- Gives a screw something to pull on inside the end of a square tube, where another part butts against it.
- The tube is 15 mm square with 1.5 mm walls. A 10 mm hole crosses it 11 mm from the end.
- An M4 × 16 screw comes in along the tube's axis and is tightened to 2 N m, which gives 2.5 kN.
- Once in place, the thread can't be seen from the tube's end. The person fitting it must be able to set its depth and direction from the side, with a screwdriver.
- Twenty for the one machine built each year.

The screw pulls at the middle of a short beam held by two tube walls 13.5 mm apart: 2.5 kN × 13.5 / 4 = 8.4 N m. At the threaded hole a 9.9 mm barrel sees about 220 MPa. 6061-T6 would be at 80% of its yield there, so the nut is 7075-T6. The tube walls take 83 MPa under it.

Two features make it easy to fit. A 12 mm head, 2 mm thick, stops on the tube, which puts the M4 thread exactly on the tube's axis. A screwdriver slot across the head lies parallel to the thread, so turning the slot along the tube lines the thread up with the screw.

It is turned, slotted, cross-tapped in a jig and anodised black. The barrel is 15 mm long, flush with the tube's far side, and has a 0.5 mm chamfer to lead it in.

CAD program (build123d, mm):

```python
"""Barrel nut."""

from build123d import *

TUBE = 15
LEAD_IN = 0.3
BARREL_D = 10
BARREL_PLAY = 0.1
BARREL_HEAD_D, BARREL_HEAD, BARREL_SLOT = 12, 2, (1.5, 1.2)  # the head sets the threads at their depth, and the slot lies along them


def turned(outside, inside=None):
    with BuildSketch(Plane.XZ) as half:
        with BuildLine():
            Polyline(*outside, *(inside or [(0, outside[0][1]), (0, outside[-1][1])])[::-1], close=True)
        make_face()
    revolve(half.sketch, Axis.Z)


def band(d, z0, z1, start=0.0, end=0.0):
    """A stretch of one diameter, with chamfers at its ends; negative ones open a bore."""
    r = d / 2
    return [(r - start, z0)] * bool(start) + [(r, z0 + abs(start)), (r, z1 - abs(end))] + [(r - end, z1)] * bool(end)


def barrel_outline(length):
    return band(BARREL_D - BARREL_PLAY, -length / 2, length / 2, start=0.5) + band(BARREL_HEAD_D, length / 2, length / 2 + BARREL_HEAD, end=LEAD_IN)


BARREL = barrel_outline(TUBE)
outline = BARREL
threads = [0]

with BuildPart() as nut:
    turned(outline)
    with Locations(Plane.XZ), Locations(*[(0, z) for z in threads]):
        Hole(4 / 2)
    with Locations((0, 0, outline[-1][1])):
        Box(BARREL_SLOT[0], 2 * BARREL_HEAD_D, 2 * BARREL_SLOT[1], mode=Mode.SUBTRACT)

result = nut.part
```
